Two magnetic code rings sit face to face at the back of a hollow robot joint, one on the motor shaft and one on a cable tube. This part holds the single read head between them and steadies the tube.

Datum: the end plane of the brake's three lugs, z = 0, motor toward +z, on the joint axis.
- Lugs: at 60°, 180° and 300°, inner faces at radius 35 mm, M3 screws at radius 39 mm.
- Front code ring: 42 mm across, face at z = +0.5. Rear ring: same diameter, face at z = −5.5.
- Read head: at 0°, 8 mm wide, 5 mm thick, round inner end centred at radius 20 mm, a sensor on each face; 0.5 mm gap to each ring.
- Tube bearing: 17 x 23 x 4 mm, front face at z = 0. The rear ring's hub, 18.6 mm across, meets its inner ring from behind.
- Only light radial load; dry, inside the arm.

Needed: 100 a year.

The rings are 6 mm apart and each sensor wants 0.5 mm, so the body is 5 mm thick, the same as the head. It is milled from 6061-T6 flat bar.

Centring comes from a rim 1 mm high on the motor side. Its outside is 69.96 mm and fits between the lugs' inner faces. Its inside is 43 mm, so the front ring can turn within it. Three arms, 7 mm wide, reach out to the lugs and have 3.4 mm screw holes; the rim, not the screws, sets the position.

The bearing seat is 22.985 mm, a light press, and 4 mm deep. Behind it a 1 mm shoulder with a 21 mm bore stops the bearing and lets the rear ring's 18.6 mm hub through.

The read head lies in an open notch 8.15 mm wide. The 0.15 mm is for glue, so the head can be set before it is bonded. The notch stops about 4.4 mm short of the bearing seat.

CAD program (build123d, mm):

```python
"""Large encoder carrier. Holds the cable tube's bearing and the read head on one axis; its rim centres it between the brake's lugs.
The lugs' end plane, z = 0 in the brief, lies at z = -58.5 here; the motor is toward +z in both."""

from dataclasses import dataclass
from math import cos, hypot, radians, sin
from build123d import *

CLEAR = {2.5: 2.9, 3: 3.4, 4: 4.5, 5: 5.5, 6: 6.6, 8: 9}
SLIP = 0.04
BEARING_PRESS = 0.015
PLATE_TOP = 6
BEARING_TOP = 3
WAVE_FLOOR = 10
CUP_WALL, WAVE_SPRING, BEARING_LIP, PILOT_DEPTH, SEAM = 6, 0.6, 2.4, 3, 0.5
POST_ANGLES = (0, 90, 270)
LUG_ANGLES = (60, 180, 300)
CODE_RING = 4.5
READ_GAP = 0.5
CARRIER = 5
CARRIER_ARM = 7
HEAD_W = 8
HEAD_ROOM = 0.15
TUBE_BEARING = 4
GLIDE, BAND_SQUEEZE, BAND_STRETCH = 1, 0.8, 1  # a seam's band presses its glide ring on the face that turns; stretching it on costs 0.1 of the squeeze


@dataclass(frozen=True)
class Size:
    """One of the three joint sizes, each with its own size of strain-wave gear."""
    name: str
    gear: int
    barrel: float
    band: float
    case_d: float
    case_pcd: float
    case_screws: tuple  # count, thread, length
    ring_h: float
    wave: tuple  # wave generator: diameter, height
    out_z: float
    out_d: float
    out_pcd: float
    out_screws: tuple
    web: float
    cup_d: float
    stator: tuple  # outside, bore, stack, end winding
    bearing: tuple  # number, bore, outside, width
    seal_d: float
    inner_seal: tuple  # bore, outside, width
    tube: tuple  # outside, bore
    tube_bearing: tuple  # number, bore, outside
    liner: float  # its wall
    brake: tuple  # diameter, length, diameter of the disc
    leads: tuple  # the hole for the motor's leads: diameter, angle
    tie_screw: float  # lengths
    brake_screw: float
    board_d: float
    plugs: tuple  # on the board, for the barrel's joint: motor, feedback, power, bus; those for the neck's mirror them
    leg_pitch: float  # of a bridge's three legs
    pad: tuple  # the thermal pad's reach to each side of the motor plug
    ear: float  # the spot face under each ear of the heat plate

    ring_top = property(lambda s: PLATE_TOP + s.ring_h)
    front = property(lambda s: BEARING_TOP - s.bearing[3])
    stack_top = property(lambda s: s.front - 2.5)
    stack_end = property(lambda s: s.stack_top - s.stator[2])
    cup_floor = property(lambda s: s.stack_end - s.stator[3] - 0.5)
    cup_end = property(lambda s: s.cup_floor - CUP_WALL)
    hub_end = property(lambda s: s.cup_floor - s.bearing[3] - WAVE_SPRING - BEARING_LIP)
    hub_d = property(lambda s: s.bearing[2] + 5)
    brake_end = property(lambda s: s.cup_end - s.brake[1])
    code_top = property(lambda s: s.brake_end - 0.5)
    shaft_end = property(lambda s: s.code_top - CODE_RING)
    carrier_top = property(lambda s: s.shaft_end - READ_GAP)
    carrier_end = property(lambda s: s.carrier_top - CARRIER)
    tube_end = property(lambda s: s.carrier_end - READ_GAP - CODE_RING)
    wave_top = property(lambda s: WAVE_FLOOR + s.wave[1])
    seal_roof = property(lambda s: s.wave_top + 1 + s.inner_seal[2])
    carrier_r = property(lambda s: s.post_r - 4)
    head_r = property(lambda s: s.hub_d / 2 - 1)
    post_r = property(lambda s: s.stator[0] / 2 - 3.5)
    tie_angle = property(lambda s: 180 / s.case_screws[0])
    dowel_angle = property(lambda s: 180 / s.out_screws[0])
    rim = property(lambda s: 3 * s.case_screws[1] + 2)
    case_thread = property(lambda s: 2.5 * s.case_screws[1])
    web_top = property(lambda s: s.out_z + s.web)
    pocket_floor = property(lambda s: s.out_z - PILOT_DEPTH)
    cable_bore = property(lambda s: s.tube[0] + 8)
    case_holes = property(lambda s: circle_of(s.case_pcd, s.case_screws[0]))
    tie_holes = property(lambda s: circle_of(s.case_pcd, 2, s.tie_angle))
    key_hole = property(lambda s: polar(s.case_pcd / 2, 3 * s.tie_angle))
    out_holes = property(lambda s: circle_of(s.out_pcd, s.out_screws[0]))
    dowel_hole = property(lambda s: polar(s.out_pcd / 2, s.dowel_angle))
    posts = property(lambda s: [polar(s.post_r, angle) for angle in POST_ANGLES])
    lugs = property(lambda s: [polar(s.post_r, angle) for angle in LUG_ANGLES])
    lead_hole = property(lambda s: polar(s.post_r - 0.5, s.leads[1]))
    band_bore = property(lambda s: s.case_d - BAND_STRETCH)
    band_h = property(lambda s: s.band + SEAM - GLIDE + BAND_SQUEEZE)
    ear_r = property(lambda s: s.post_r + 5)
    ears = property(lambda s: [polar(s.ear_r, angle) for angle in EAR_ANGLES])

    @property
    def sockets(self):
        """Where the plugs sit on the drive board, all on the face toward the cap; x points away from the neck."""
        return {f"{end} {name}": (side * x, y) for end, side in (("side", 1), ("neck", -1)) for name, (x, y) in zip(("motor", "feedback", "power", "bus"), self.plugs)}


LARGE = Size("Large", 25, 115, 16, 110, 102, (12, 4, 30), 16, (61, 14), 36, 85, 68, (12, 4, 16), 9, 94, (85, 52, 20, 6), (6805, 25, 37, 7), 32, (22, 28, 4), (18, 15), (6703, 17, 23), 1, (70, 14, 66), (5, 330), 20, 30,
             87, ((19, 19), (33, -12), (12, -17), (13, -32)), 6.5, (16, 11), 20)
EAR_ANGLES = (115, 245)
TOP = (Align.CENTER, Align.CENTER, Align.MAX)


def polar(r, angle):
    return r * cos(radians(angle)), r * sin(radians(angle))


def circle_of(d, count, start=0):
    return [polar(d / 2, start + k * 360 / count) for k in range(count)]


def bored(d, depth):
    Cylinder(d / 2, depth, align=TOP, mode=Mode.SUBTRACT)


def at(plane, points):
    return Locations([plane * Pos(x, y) for x, y in points])


def carrier_outline(s):
    with BuildSketch() as sketch:
        Circle(s.carrier_r - SLIP / 2)
        with Locations([Rot(0, 0, angle) * Pos(s.post_r / 2, 0) for angle in LUG_ANGLES]):
            SlotCenterToCenter(s.post_r, CARRIER_ARM)
        fillet(sketch.vertices().filter_by(lambda v: abs(hypot(v.X, v.Y) - s.carrier_r) < SLIP and v.X < s.carrier_r - 0.5), 3.2)
    return sketch.sketch


def head_notch(s, room=HEAD_ROOM):
    """The glue fills the room round the read head."""
    with BuildSketch() as sketch:
        with Locations((s.head_r + s.carrier_r / 2, 0)):
            SlotCenterToCenter(s.carrier_r, HEAD_W + room)
    return sketch.sketch


s = LARGE

top, outside, seat = Plane.XY.offset(s.carrier_top), s.tube_bearing[2], s.tube_bearing[2] - BEARING_PRESS
with BuildPart() as carrier:
    with BuildSketch(top.offset(-CARRIER)):
        add(carrier_outline(s))
        add(head_notch(s), mode=Mode.SUBTRACT)
    extrude(amount=CARRIER)
    with BuildSketch(top):
        Circle(s.carrier_r - SLIP / 2)
        Circle((s.hub_d + 1) / 2, mode=Mode.SUBTRACT)
        add(head_notch(s), mode=Mode.SUBTRACT)
    extrude(amount=1)
    with Locations(top):
        bored(outside - 2, CARRIER)
        CounterSinkHole(seat / 2, seat / 2 + 0.3, TUBE_BEARING, 90)
    with at(top, s.lugs):
        bored(CLEAR[3], CARRIER)

result = carrier.part
```
